This wheel turns a crawler's rubber track round at the front, at up to 48 rpm in mud, with 49 kN pulling it rearward at the peak and 10 kN sideways against a kerb. Measured from its middle plane, the track's guide horns leave a 30 mm gap between them and have their tips at 151 mm radius, 20 to 33 mm out, while the steel bars between the horns pass at 171 mm radius. Two bushes, 46 mm outside and 28 mm long with 56 mm flanges, seat at ±41.5 mm, floating seals need 75 mm seats with floors at ±30.5 mm, the frame's fork is 86 mm wide, and the bearing runs in oil that must be filled from outside; 300 a year.

The track gives the profile. A middle rim 28 mm wide and 341.8 mm across runs in the gap between the horns and keeps the track in line, just short of the bars. On each side a shoulder of 151 mm radius reaches out to 36 mm, so the horns' tips run wholly on it and carry the load.

Without hollowed sides it would weigh about 44 kg, so I cast the wheel in 42CrMo4, with a 16 mm web between rim and a 96 mm hub. Cones of 45 degrees lead from web to hub, for the sideways push. No face is undercut, so the mould parts at the middle plane.

Treads and hub are milled, rim and shoulders induction hardened, and the bush bore is ground. Six 7 mm holes in the web hold the wheel on the milling table. An M8 × 1 filler enters at 45 degrees and reaches the bore between the bushes.

CAD program (FreeCAD, mm):

```python
"""Idler. The middle rim runs between the horns, the shoulders under them."""

import FreeCAD as App
import Part
from FreeCAD import Vector
from math import pi

LINK_PITCH = 52.5
TEETH = 23
HORN_TIP = -41
CORE_BAR = 18
CORE_BAR_V = -12
PITCH_R = LINK_PITCH * TEETH / (2 * pi)
WALL_IN = 80
SLIDE_PLAY = 1.5
COLLAR_BACK = 4
SEAL_HALF = 12
SEAL_GAP = 2
SEAL_LEAD = 2
SEAL_PLANE = COLLAR_BACK + SEAL_HALF
SEAL_FLOOR = SEAL_PLANE + SEAL_HALF
HUB_FACE = SEAL_PLANE + SEAL_GAP / 2
IDLER_HUB = {"bush": 46, "flange": 56, "seal_seat": 75, "depth": HUB_FACE}
OIL_THREAD, OIL_TAP, LEAD_IN = (8, 1), 12, 1  # DIN 906 M8 x 1
IDLER_R, IDLER_RIM_W = PITCH_R + CORE_BAR_V - CORE_BAR / 2 - 0.3, 28
IDLER_TREAD_R, IDLER_W, IDLER_RIM_IN = PITCH_R + HORN_TIP, 72, 130
IDLER_HUB_D, IDLER_WEB, IDLER_CONE, IDLER_RIM_CHAMFER, IDLER_PLUG_DEPTH = 96, 16, 28, 2, 48
IDLER_HOLES, IDLER_HOLE_D, IDLER_HOLE_R = 6, 7, 108  # the web is screwed to the mill's table through them
BLOCK_T = 20
BLOCK_MID = WALL_IN - SLIDE_PLAY - BLOCK_T / 2
IDLER_FACE = BLOCK_MID - BLOCK_T / 2
IDLER_HUB_W = 2 * (IDLER_FACE - HUB_FACE)
IDLER_PLUG_R = (IDLER_HUB_D / 2 + IDLER_WEB / 2 + IDLER_CONE + IDLER_HUB["bush"] / 2) / 2
IDLER_PLUG = (IDLER_PLUG_R, IDLER_PLUG_R - IDLER_HUB["bush"] / 2)  # at 45 degrees the oil way meets the bore between the bushes
COARSE = {8: 1.25, 10: 1.5, 12: 1.75, 16: 2, 24: 3}
TAP_DRILL = {8: 6.8, 10: 8.5, 12: 10.2, 16: 14, 24: 21}


def mirrored(points):
    """A half section (r, z), followed back by its image in z = 0."""
    return points + [(r, -z) for r, z in reversed(points)]


def section(points):
    corners = [Vector(r, 0, z) for r, z in points]
    return Part.Face(Part.makePolygon(corners + [corners[0]]))


def rims(part, diameter, *heights):
    """The round edges of that diameter at those heights."""
    circles = [e for e in part.Edges if isinstance(e.Curve, Part.Circle)]
    return [e for e in circles if abs(2 * e.Curve.Radius - diameter) < 1e-3 and any(abs(e.Curve.Center.z - z) < 1e-3 for z in heights)]


def tapped_hole(size, depth, drilled=None, fine=None):
    """What a metric thread takes from a face at z = 0; unless told, the drill goes two pitches further. fine is a fine pitch."""
    drilled = drilled or depth + 2 * COARSE[size]
    thread = Part.makeCylinder(size / 2, depth, Vector(0, 0, -depth))
    drill = Part.makeCylinder((size - fine if fine else TAP_DRILL[size]) / 2, drilled, Vector(0, 0, -drilled))
    return thread.fuse(drill).removeSplitter()


def hub_bore(hub, face):
    """Half section of a hub's inside, for collars that end at face: a bush seat and a seal seat, each with a lead-in."""
    bush, seat, end, floor, mouth = hub["bush"] / 2, hub["seal_seat"] / 2, face - hub["depth"], face - SEAL_FLOOR, face - HUB_FACE
    neck = [(hub["flange"] / 2, end), (hub["flange"] / 2, floor)] if end > floor else []
    return [(bush, end - LEAD_IN / 2), (bush + LEAD_IN / 2, end), *neck, (seat, floor), (seat, mouth - SEAL_LEAD), (seat + SEAL_LEAD, mouth)]


def idler_web():
    """Half section of the idler's cast side, from the hub's face to the rim's."""
    hub, web = IDLER_HUB_D / 2, IDLER_WEB / 2
    return [(hub - 1, IDLER_HUB_W / 2), (hub, web + IDLER_CONE), (hub + IDLER_CONE, web), (IDLER_RIM_IN - 10, web), (IDLER_RIM_IN, web + 8), (IDLER_RIM_IN + 4, IDLER_W / 2)]


IDLER_PLUG_PLACE = App.Placement(Vector(IDLER_PLUG[0], 0, IDLER_PLUG[1]), App.Rotation(Vector(0, 1, 0), 45))

rim = [(IDLER_TREAD_R, IDLER_W / 2), (IDLER_TREAD_R, IDLER_RIM_W / 2), (IDLER_R - IDLER_RIM_CHAMFER, IDLER_RIM_W / 2), (IDLER_R, IDLER_RIM_W / 2 - IDLER_RIM_CHAMFER)]
profile = section(mirrored(hub_bore(IDLER_HUB, IDLER_FACE) + idler_web() + rim))
idler = profile.revolve(Vector(0, 0, 0), Vector(0, 0, 1), 360)
idler = idler.makeFillet(IDLER_RIM_CHAMFER, rims(idler, 2 * IDLER_TREAD_R, -IDLER_RIM_W / 2, IDLER_RIM_W / 2))

hole = Part.makeCylinder(IDLER_HOLE_D / 2, IDLER_W, Vector(IDLER_HOLE_R, 0, -IDLER_W / 2))
for i in range(IDLER_HOLES):
    idler = idler.cut(hole.rotated(Vector(0, 0, 0), Vector(0, 0, 1), i * 360 / IDLER_HOLES))

plug = tapped_hole(OIL_THREAD[0], OIL_TAP, IDLER_PLUG_DEPTH, OIL_THREAD[1])  # oil filler
plug = plug.fuse(Part.makeCylinder(OIL_THREAD[0] / 2, 2, Vector(0, 0, -1))).removeSplitter()
idler = idler.cut(plug.transformed(IDLER_PLUG_PLACE.toMatrix()))

result = idler
Part.show(result)
```
